The lifting head of a glazing machine hangs on a 40 mm tilt pin between two upright side plates, inner faces 290 mm apart. Design that plate; we need 300 a year. Every kilogram here hangs ahead of the wheels and costs payload.

From the pin, x forward and z up:
- Two cross plates join the pair. Each ends in a tab 80 × 20 mm, at x = 203 to 283, z = −182 to −162 and z = 502 to 522.
- Worst loads per side plate: 2.5 kN forward at the upper tab; 2 kN rearward and 4 kN down at the lower. With 300 kg slewed to the side, 1 kN sideways at each tab, one way above and the other way below.
- What hangs between the cross plates also slews 90° and then reaches out through the side plates. Keep x > 150 clear from z = −60 to 400, and x > 70 from z = 70 to 280, where a plunger's cranked grip passes.
- A cable clip takes an M5 screw at (84, 413).

The space that must stay open makes this a C: an arc round (325, 170), 298 mm radius inside and 387 outside, from tab to tab by way of the pin. It is laser cut from 15 mm S355, and the pin hole is reamed in line after welding.

Seven slots of 72 × 46 mm lighten the 89 mm band by 2.4 kg. Their even pitch skips the place of the pin, where the plate swells to a 62 mm radius instead. Through a slot the band keeps a section modulus of 17,070 mm³. The upper arm sees 2,500 × 512 / 17,070 = 75 MPa, the lower (4,000 × 248 + 2,000 × 172) / 17,070 = 78 MPa. A load slewed to the side bends the plate the thin way, where a slot leaves only 43 × 15² / 6 = 1,613 mm³. The cross plate keeps the arm's end from turning, which about halves the moment: 1,000 × 512 / 2 / 1,613 = 159 MPa. That is the highest of the three. Twist adds to it, but S355 yields only at 355 MPa.

The cross plates' tabs pass right through cut-outs of 81 × 21.5 mm. They set the spacing and are welded there. Rolled 20 mm plate may be up to 1 mm over its size, so a cut-out with 0.1 mm all round, 20.2 mm high, could be 0.8 mm too low for its tab. At 21.5 mm the thickest tab still has 0.5 mm to spare. With this play the cut-outs don't line the cross plates up, so a jig holds those in place while they are welded. The clip's screw sits on the 25 mm web between two slots.

The part in build123d (millimetres):

```python
"""Crescent, drawn lying flat: the pin is the origin, x runs forward, y is the brief's z, and the thickness runs along z."""

import math
from build123d import *

TILT_PIN_D = 40
CRESCENT_T = 15
CRESCENT_CENTRE = (325, 170)
CRESCENT_R = (298, 387)
CRESCENT_SLOT, SLOT_FIRST, SLOT_PITCH, SLOTS = (72, 46), 126.7, 16.3, (0, 1, 2, 3, 4, 6, 7)
CROSS_Z = (-182, 502)
CROSS_T = 20
LEAD_CLIP_AT = (84, 413)
CUT = Mode.SUBTRACT


def outline(*corners):
    """A face through corners (x, y) or (x, y, radius)."""
    points, runs = [Vector(c[0], c[1]) for c in corners], []
    for k, (p, corner) in enumerate(zip(points, corners)):
        back, on = (points[k - 1] - p).normalized(), (points[(k + 1) % len(points)] - p).normalized()
        radius, half = corner[2] if len(corner) > 2 else 0, math.radians(back.get_angle(on)) / 2
        reach = radius / math.tan(half)
        runs.append((p + back * reach, p + (back + on).normalized() * (radius / math.sin(half) - radius), p + on * reach) if radius else (p,))
    edges = [Edge.make_three_point_arc(*run) for run in runs if len(run) == 3]
    edges += [Edge.make_line(a[-1], b[0]) for a, b in zip(runs, runs[1:] + runs[:1]) if (a[-1] - b[0]).length > 1e-6]
    face = Face(Wire.combine(edges)[0])
    return face if face.normal_at().Z > 0 else -face


def oblong(x0, x1, y0, y1, radius=0):
    return outline((x0, y0, radius), (x1, y0, radius), (x1, y1, radius), (x0, y1, radius))


def pierce(diameter, *centres):
    """Round holes in the open sketch."""
    with Locations(*centres):
        Circle(diameter / 2, mode=CUT)


TAB_X, TAB_PLAY = (203, 283), (0.5, 0.75)  # play on each side, along x and y: rolled 20 mm plate may be 1 over its size

(x, z), (inner, outer) = CRESCENT_CENTRE, CRESCENT_R
with BuildPart() as part:
    with BuildSketch() as sketch:
        with Locations((x, z)):
            Circle(outer)
            Circle(inner, mode=CUT)
        add(oblong(-100, 300, z - 400, z + 400), mode=Mode.INTERSECT)
        fillet(sketch.vertices().group_by(Axis.X)[-1], 38)
        with Locations((12, 6)):
            Circle(62)
        with Locations((x, z)):
            for k in SLOTS:
                with PolarLocations((inner + outer) / 2, 1, SLOT_FIRST + k * SLOT_PITCH):
                    SlotOverall(*CRESCENT_SLOT, rotation=90, mode=CUT)
        for low in CROSS_Z:
            add(oblong(TAB_X[0] - TAB_PLAY[0], TAB_X[1] + TAB_PLAY[0], low - TAB_PLAY[1], low + CROSS_T + TAB_PLAY[1]), mode=CUT)
        pierce(TILT_PIN_D, (0, 0))
        pierce(5, LEAD_CLIP_AT)
    extrude(amount=CRESCENT_T)

result = part.part
```
